A screw cap on a drone's spray tank must not leak when the aircraft tilts, though it is closed by hand and opened at every refill. When shut, the cap's flat roof stands 2.7 mm above the neck's rim, a flat ring from 89 to 96 mm in diameter; the seal has to stay in the cap when it comes off, in a groove 101 mm across behind a thread whose crests leave 97 mm. Crop chemicals wet it, and 2,000 a year are needed.

Closing by hand allows only a soft seal, so this is a flat ring of closed-cell sponge. Closed cells do not soak up the liquid.

It is 4 mm thick and is squeezed to 2.7 mm, about a third. That takes up an uneven rim without much torque on the cap.

The outside is 100 mm. It lies in the 101 mm groove with a little room, but is larger than the 97 mm between the thread's crests, so it is pressed in past the thread and stays there without glue. The inside is 84 mm, which lets the ring cover the whole rim and reach 2.5 mm past its inner edge, even if it sits off centre.

Two round cuts make the ring from sheet, so it is die-cut.

The model, in CadQuery:

```python
"""Filler gasket."""

import cadquery as cq

FILLER_D = 100
LINER_T = 4
LINER_W = 8

d = FILLER_D

result = (
    cq.Workplane("XY")
    .circle(d / 2)
    .circle(d / 2 - LINER_W)
    .extrude(LINER_T)
)
```
